Design a 16 litre pesticide tank for a spraying drone, 1,000 a year. Origin on the ground under the centre; the nose points to -y, z is up.

- Legs: 20 mm tubes at y = ±62, leaning out 20 degrees, 185 mm from the centre plane at z = 292. Their clamps need M5 threads at x = ±159, y = ±41, z = 283, on faces parallel to the legs.
- Battery plate: level seat at z = 372, M4 threads at (±45, -124), (±88, -88) and (±88, 100). It covers everything behind y = -131.
- Pump: seat centred at (0, -195, 280), facing forward and down at 45 degrees. M4 threads 31 mm to each side, 20 mm up and 22 mm down the slope.

Fill through a 60 mm spout; drain fully at the centre, above z = 140. Stay within 280 mm of the centre, fore and aft. A landing puts 800 N on each M5 thread.

A closed vessel with two necks and sloping sides cannot be drawn off a core. At 1,000 a year rotational moulding makes it in one piece with a modest tool. HDPE resists farm chemicals.

The wall is 3 mm and outer edges are rounded to 9 mm, so the powder covers them evenly. At a sharp inner corner the wall would come out thin, so the necks' roots are rounded to 3 mm, which ends clear of the threads. The inner corners beside the nose are drawn sharp, because their line fades out at both ends; the toolmaker blends the tool's edges there by hand to a radius of at least 3 mm. The sides lie parallel to the legs, which gives the clamps flat seats. The lower walls slope at 37 degrees or more to a flat floor, which may hold a film.

The battery plate covers the top, so the filler stands on a nose in front of it and leans forward 15 degrees. Its mouth is routed to 78 mm. The nose's underside is the pump's seat. Both necks have outside threads, moulded with the tank.

The nose's top is level with the tank's, at z = 372, because the tank's rounded front edge runs through the holes at (±45, -124). With a nose only 1 mm lower, the battery plate's seat would not be level there and those two inserts could not weld all round.

Ten 10 mm and four 11 mm holes take closed threaded inserts, welded in, so no screw opens a leak. Their hold at 800 N is to be tested. There are no baffles, so a half-full tank will slosh.

CAD program (CadQuery, mm):

```python
"""Tank."""

from math import cos, radians, sin, tan
import cadquery as cq

ARM_Z = 530
HUB_PLATE_T = 2
HUB_GAP = 45
HUB_FLOOR = -HUB_GAP / 2
HUB_LOW = HUB_FLOOR - HUB_PLATE_T
LEG_SPLAY = 20
LEG_X, LEG_Y, LEG_TOP = 107, 62, ARM_Z + HUB_LOW
TANK_CLAMP_Z = 292
TANK_GAP = 27
TANK_SCREW_Y = 21


def down_leg(z):
    """How far down a leg the height z lies."""
    return (LEG_TOP - z) / cos(radians(LEG_SPLAY))


TANK_WALL, TANK_ROUND, TANK_TOP, TANK_BOTTOM, TANK_HALF = 3, 9, 372, 166, 167
TANK_SIDES = [  # bearing, distance, height and lean of the shoulder, height and lean of the funnel
    (-90, 170, 285, 20, 255, 45), (-70, 177, 280, 22, 255, 43), (-41, 182, 270, 22, 250, 48),
    (45, 208, 265, 18, 240, 48), (90, 218, 275, 18, 245, 52)]
TANK_BELT, TANK_FUNNEL, NOSE_HALF = 240, 53, 60
CAP_AT = (0, -197, 383.5)
CAP_LEAN = 15
CAP_WALL = 2.5
FILLER_THREAD = dict(d=93, pitch=6, depth=2.6, play=0.6)  # the cap's root, and the radial play for a neck that strays by 1 %
OUTLET_THREAD = dict(d=41, pitch=5, depth=2.2, play=0.35)
THREAD_FLANK = 30
THREAD_CREST = 1
THREAD_TOP = -9
THREAD_TURNS = 2
NECK_ROOT, NECK_MOUTH = -27, 78
NECK_ROUND = 3  # at the necks' roots, where a sharp corner would be moulded thin; it ends clear of the threads
GASKET_GAP = 1.7
OUTLET_L = 20
OUTLET_MOUTH = 24
INSERT_WALL = 3
PUMP_Y = -195
PUMP_SCREWS = [(x, y) for x in (-31, 31) for y in (-22, 20)]
PLATE_SCREWS = [(side * x, y) for x, y in ((45, -124), (88, -88), (88, 100)) for side in (-1, 1)]
UP, DOWN = (0, 0, 1), (0, 0, -1)


def located(at, turn=(0, 0, 0)):
    """A location, turned about one axis at most."""
    return cq.Location(cq.Vector(*at), turn)


def facing(at, way):
    """A plane whose z points the given way."""
    return cq.Plane(cq.Vector(at), None, cq.Vector(way))


def rod(at, way, d, length):
    """A round tool from a point."""
    return cq.Workplane(facing(at, way)).circle(d / 2).extrude(length)


def leaning(bearing, distance, z, lean):
    """A facet that looks toward the bearing, lies at that distance at height z, and leans in as it rises."""
    flat = cq.Vector(cos(radians(bearing)), sin(radians(bearing)), 0)
    return facing(flat * distance + cq.Vector(0, 0, z), flat * cos(radians(lean)) + cq.Vector(0, 0, sin(radians(lean))))


def both_sides(facets):
    flip = lambda v: (-v.x, v.y, v.z)
    return facets + [facing(flip(f.origin), flip(f.zDir)) for f in facets if abs(f.zDir.x) > 1e-6]


def faceted(facets, inset, radius):
    """What lies behind all the facets, less the inset, with edges of that radius."""
    body = cq.Workplane("XY").box(1000, 1000, 1000)
    for facet in facets:
        beyond = cq.Workplane(facet).workplane(offset=-inset - radius).box(3000, 3000, 3000, centered=(True, True, False))
        body = body.cut(beyond)
    shells = body.solids().val().shell([], radius).Shells()
    outer = max(shells, key=lambda s: s.Area())
    return cq.Workplane(obj=cq.Solid.makeSolid(outer))


LEGS = [located((0, 0, 0), (0, 0, turn)) * located((LEG_X, y, LEG_TOP), (0, -LEG_SPLAY, 0)) for turn in (0, 180) for y in (-LEG_Y, LEG_Y)]
TANK_CLAMPS = [leg * located((0, 0, -down_leg(TANK_CLAMP_Z)), (180 * (k % 2), 0, 0)) for k, leg in enumerate(LEGS)]
CAP = located(CAP_AT, (CAP_LEAN, 0, 0))
NECK_TOP = -CAP_WALL - GASKET_GAP
OUTLET_END = TANK_BOTTOM - OUTLET_L
OUTLET_CAP = located((0, 0, OUTLET_END - GASKET_GAP - CAP_WALL), (180, 0, 0))
_, FRONT_Y, _, _, FRONT_BELT, FRONT_FUNNEL = TANK_SIDES[0]
PUMP_SEAT = located((0, PUMP_Y, FRONT_BELT - (PUMP_Y + FRONT_Y) / tan(radians(FRONT_FUNNEL))), (90 + FRONT_FUNNEL, 0, 0))  # z points away from the tank, y up its slope
TANK_INSERTS = {  # by thread: places on the tank's skin, z pointing out
    4: [located((x, y, TANK_TOP)) for x, y in PLATE_SCREWS] + [PUMP_SEAT * located((x, y, 0)) for x, y in PUMP_SCREWS],
    5: [clamp * located((-TANK_GAP, TANK_SCREW_Y, 0), (0, 90, 0)) for clamp in TANK_CLAMPS]}
THREAD_PHASE = 20


def thread_turns(r, half, depth, pitch, start, turns):
    """A right-hand helix that rises from the height `start`; its section is narrowest at the radius r, and widens inward."""
    wide = half + depth * tan(radians(THREAD_FLANK))
    path = cq.Wire.makeHelix(pitch, turns * pitch, r, center=cq.Vector(0, 0, start))
    return (
        cq.Workplane("XZ")
        .polyline([(r - depth, start - wide), (r, start - half), (r, start + half), (r - depth, start + wide)])
        .close()
        .sweep(path, isFrenet=True)
        .rotate((0, 0, 0), (0, 0, 1), THREAD_PHASE)
    )


def tank_neck(root, inset, d, pitch, depth, play):
    """As it stands under a cap with that thread; its root is rounded in short steps, and inside, the wall flows round it."""
    r, top, foot, bend = d / 2 - depth - play - inset, NECK_TOP - inset, root - inset, NECK_ROUND + inset
    flare = [(r + bend * (1 - sin(radians(a))), foot + bend * (1 - cos(radians(a)))) for a in range(0, 91, 15)]
    neck = (
        cq.Workplane("XZ")
        .polyline([(0, foot - 1), (r + bend, foot - 1), *flare, (r, top - 0.8), (r - 0.8, top), (0, top)])
        .close()
        .revolve(360, (0, 0, 0), (0, 1, 0))
    )
    if not inset:
        neck = neck.union(thread_turns(d / 2 - play, THREAD_CREST / 2, depth + 0.4, pitch, THREAD_TOP - THREAD_TURNS * pitch, THREAD_TURNS))
    return neck


def tank_body(inset):
    """The tank's skin, or with the wall as inset its room."""
    funnel = leaning(-90, FRONT_Y, FRONT_BELT, -FRONT_FUNNEL)
    leg = leaning(0, LEG_X, LEG_TOP, LEG_SPLAY)
    facets = [facing((0, 0, TANK_TOP), UP), facing((0, 0, TANK_BOTTOM), DOWN), leaning(0, TANK_HALF, 0, 0), leaning(0, TANK_HALF, TANK_BELT, -TANK_FUNNEL),
              facing(leg.toWorldCoords((0, 0, -TANK_GAP)), leg.zDir)]
    for bearing, distance, shoulder, lean, belt, slope in TANK_SIDES:
        facets += [leaning(bearing, distance, 0, 0), leaning(bearing, distance, shoulder, lean), leaning(bearing, distance, belt, -slope)]
    neck = cq.Plane(CAP)
    nose = [facing(neck.toWorldCoords((0, 0, NECK_ROOT)), neck.zDir), funnel, leaning(0, NOSE_HALF, TANK_TOP, 2), leaning(90, -100, 0, 0),
            facing((0, 0, TANK_TOP), UP), facing((0, 0, FRONT_BELT - 20), DOWN),
            facing(neck.toWorldCoords((NOSE_HALF, -22, 0)), neck.xDir - neck.yDir)]
    filler = tank_neck(NECK_ROOT, inset, **FILLER_THREAD).val().moved(CAP)
    outlet = tank_neck(NECK_TOP - OUTLET_L, inset, **OUTLET_THREAD).val().moved(OUTLET_CAP)
    return (
        faceted(both_sides(facets), inset, TANK_ROUND - inset)
        .union(faceted(both_sides(nose), inset, TANK_ROUND - inset))  # the toolmaker blends the inner corners beside it to 3 mm or more
        .union(cq.Workplane(obj=filler))
        .union(cq.Workplane(obj=outlet))
    )


def make_tank():
    tank = (
        tank_body(0)
        .cut(tank_body(TANK_WALL))
        .cut(rod(CAP_AT, -cq.Plane(CAP).zDir, NECK_MOUTH, 10))
        .cut(rod((0, 0, OUTLET_END), UP, OUTLET_MOUTH, TANK_WALL + 1))
    )
    for thread, places in TANK_INSERTS.items():
        for place in places:
            skin = cq.Plane(place)
            tank = tank.cut(rod(skin.origin, -skin.zDir, thread + 2 * INSERT_WALL, TANK_WALL + 1))
    return tank


result = make_tank()
```
